In a telescopic fork an upright bar links two linear slides: the carriages of the inner slide bolt to one face, and the 500 mm rail of the outer slide lies on the other. From the rail's front end and its axis, the carriages are centred at 322 and 478 mm, each with four M3 threads 3.5 mm deep, 15 mm apart lengthwise and 20 in height; the rail is 12 mm wide with M3 screws on a 25 mm pitch from 12.5 to 487.5, and its own carriages pass 3 mm above its base. A plate rests on the bar 13.5 mm above the axis, with M4 screws at 6, 36, 188, 288 and 438, and the deck lies 18.5 mm below the axis. At full stroke 74 N of load hang 72 mm in front of the rail's end and 12 N of fork at that end, and 200 bars a year must serve left and right sides.

The worst section is the first row of carriage screws, 386 mm behind the load: its 74 N give 29 N m there, and the fork's 12 N, 314 mm ahead, 4 more. A bar 9 x 28 mm, less its holes and grooves, has about 10 000 mm⁴, so the stress under 33 N m is 46 MPa. 6061-T6 bears that easily, and the bar keeps 4 mm off the deck.

It is milled from flat bar. The rail lies in a groove 0.8 mm deep, which holds it straight without a fixture. Both faces have the groove, so one bar serves left and right.

The carriage screws pass through 3.4 mm holes from the rail's side. The sunk rail leaves 2.2 mm under its passing carriages, enough for button heads 1.65 mm high. Every second rail hole is used, and the last, eleven in all. The M4 threads in the top edge are 9.5 mm deep.

The part in CadQuery (millimetres):

```python
"""Middle bar: y = -283 is the rail's front end, z = 0 the deck's top and z = 18.5 the rail's axis."""

import cadquery as cq

FORK_RAIL_SEAT = 0.8
SEAT_PLAY = 0.04
RAIL_12 = dict(width=12, height=8, waist=10, pitch=25, hole=3.5, head=6, sink=4.5,
               top=13, gap=3, block_w=27, block_l=34.7, steel_l=21.7, holes=(15, 20), thread=3, deep=3.5)  # miniature size 12
STAGE_FRONT = -283
STAGE_L = 500
STAGE_MID = STAGE_FRONT + STAGE_L / 2
BAR_T, BAR_Z, RAIL_Z = 9, 4, 18.5
MIDDLE_Z = RAIL_Z + RAIL_12["block_w"] / 2  # the bar's top, level with the carriages' upper edges; the plate rests on it
FORK_BLOCKS = (39, 195)
MIDDLE_SCREWS = (-277, -247, -95, 5, 155)
CLEAR = {2.5: 2.9, 3: 3.4, 4: 4.5, 5: 5.5, 6: 6.6, 8: 9, 10: 11}  # ISO 273, medium
PITCH = {2.5: 0.45, 3: 0.5, 4: 0.7, 5: 0.8, 6: 1, 8: 1.25, 10: 1.5}  # ISO 261, coarse
SIDES = (-1, 1)


def grid(a, b):
    return [(i * a / 2, j * b / 2) for i in SIDES for j in SIDES]


def cross_holes(d, points):
    """Cutters through the bar's thickness, at (y, z) points."""
    return cq.Workplane("YZ", origin=(-BAR_T / 2, 0, 0)).pushPoints(points).circle(d / 2).extrude(BAR_T)


def tapped(size, depth, points):
    """Blind threads, drilled three pitches deeper."""
    top = cq.Workplane("XY", origin=(0, 0, MIDDLE_Z)).pushPoints(points)
    thread = top.circle(size / 2).extrude(-depth)
    drill = top.circle((size - PITCH[size]) / 2).extrude(-(depth + 3 * PITCH[size]), combine=False)
    return thread.union(drill)


def rail_holes(size, length):
    count = int((length - 10) // size["pitch"]) + 1
    return [(k - (count - 1) / 2) * size["pitch"] for k in range(count)]


FORK_RAIL_HOLES = [STAGE_MID + y for y in rail_holes(RAIL_12, STAGE_L)]
FORK_RAIL_SCREWS = FORK_RAIL_HOLES[::2] + FORK_RAIL_HOLES[-1:]
FORK_BLOCK_SCREWS = [(y + a, RAIL_Z + b) for y in FORK_BLOCKS for a, b in grid(*RAIL_12["holes"])]

front = cq.Workplane("XZ", origin=(0, STAGE_FRONT, 0))
grooves = (
    front.pushPoints([(s * (BAR_T - FORK_RAIL_SEAT) / 2, RAIL_Z) for s in SIDES])
    .rect(FORK_RAIL_SEAT, RAIL_12["width"] + SEAT_PLAY)
    .extrude(-STAGE_L)
)  # on both faces, so that one bar serves left and right

bar = (
    front.center(0, (BAR_Z + MIDDLE_Z) / 2)
    .rect(BAR_T, MIDDLE_Z - BAR_Z)
    .extrude(-STAGE_L)
    .cut(grooves)
    .cut(cross_holes(3, [(y, RAIL_Z) for y in FORK_RAIL_SCREWS]))
    .cut(cross_holes(CLEAR[3], FORK_BLOCK_SCREWS))
    .cut(tapped(4, 9.5, [(0, y) for y in MIDDLE_SCREWS]))
)

result = bar
```
